A crusher rests on rubber, and four upright stops on its skid keep it from wandering fore and aft. This part braces a stop's face plate at either edge. Heights count from the skid beam's top, lengths rearward from the front of the face plate.

- The face plate is 20 mm thick, 250 mm wide and 350 mm high.
- A rubber buffer pushes on it at 160 mm height with up to 86 kN: 0.8 of the machine's 431 kN in hard braking, over four stops.
- A second buffer, 186 mm across, sits behind it, between the supports.
- The bare skid is lifted by a hook slot in the face plate, 245 to 330 mm up.
- A cap joins the supports on top, up to 87 mm, and a cross plate 75 mm high at 327 to 347 mm.
- The beam may end at 387 mm.
- 192 a year, outdoors.

Alone, the face plate would fold: 86,000 N x 160 mm on a section 250 x 20 mm is over 800 MPa. The support therefore has to stand edge-on to the push, as a gusset. It is laser-cut from 20 mm S355 and welded in.

Its foot is 352 mm long. Half the load gives 43,000 x 160 = 6.9 kN m there, or 17 MPa, so the welds have an easy life.

Behind the face plate it rises the full 350 mm, because the lifting slot needs its edges held and the cap a seat. From 142 mm back it drops to 165 mm, and then slopes at 45 degrees to the tail, since the bending is taken low down. Over the cross plate the slope still leaves 5 mm above its 75 mm.

At 20 mm thick and flush with the face plate's edges, two supports leave 210 mm between them, which clears the buffer by 12 mm a side.

Welded down all round, the face plate, the two supports and the cross plate would make a trough that holds rain 75 mm deep, as the 24 mm hole only starts at 88 mm. The support therefore has a drain: a half-round notch of 20 mm radius in its foot, 196 mm back, where the bending is nil; the weld must leave it open.

The part in CadQuery (millimetres):

```python
"""Stop cheek."""

import cadquery as cq

PLATE = 20  # thickness of the support and of the face plate
STOP_HIGH = 350
STOP_LONG = 372
STOP_CORNER = 20
DRAIN_AT = 196  # the middle of the foot
DRAIN_R = 20  # half-round notch, which the weld leaves open
EDGE_BREAK = 0.25  # ground by hand on the cut edges of pieces that are too long to tumble

cheek = (
    cq.Workplane("XZ")
    .polyline([(-PLATE, 0), (-PLATE, STOP_HIGH), (-87, STOP_HIGH), (-142, 290), (-142, 165), (-262, 165),
               (-STOP_LONG, 55), (-STOP_LONG, 0), (-DRAIN_AT - DRAIN_R, 0)])
    .threePointArc((-DRAIN_AT, DRAIN_R), (DRAIN_R - DRAIN_AT, 0))
    .close()
    .moveTo(-162, 100)
    .circle(24 / 2)
    .extrude(PLATE / 2, both=True)
)

for x, z, radius in [(-142, 290, STOP_CORNER), (-142, 165, 55), (-262, 165, STOP_CORNER), (-STOP_LONG, 55, STOP_CORNER)]:
    cheek = cheek.edges(cq.selectors.NearestToPointSelector((x, 0, z))).fillet(radius)

# Breaks the cut edges of both faces that are square to Y.
cheek = cheek.faces("|Y").edges().chamfer(EDGE_BREAK)

result = cheek
```
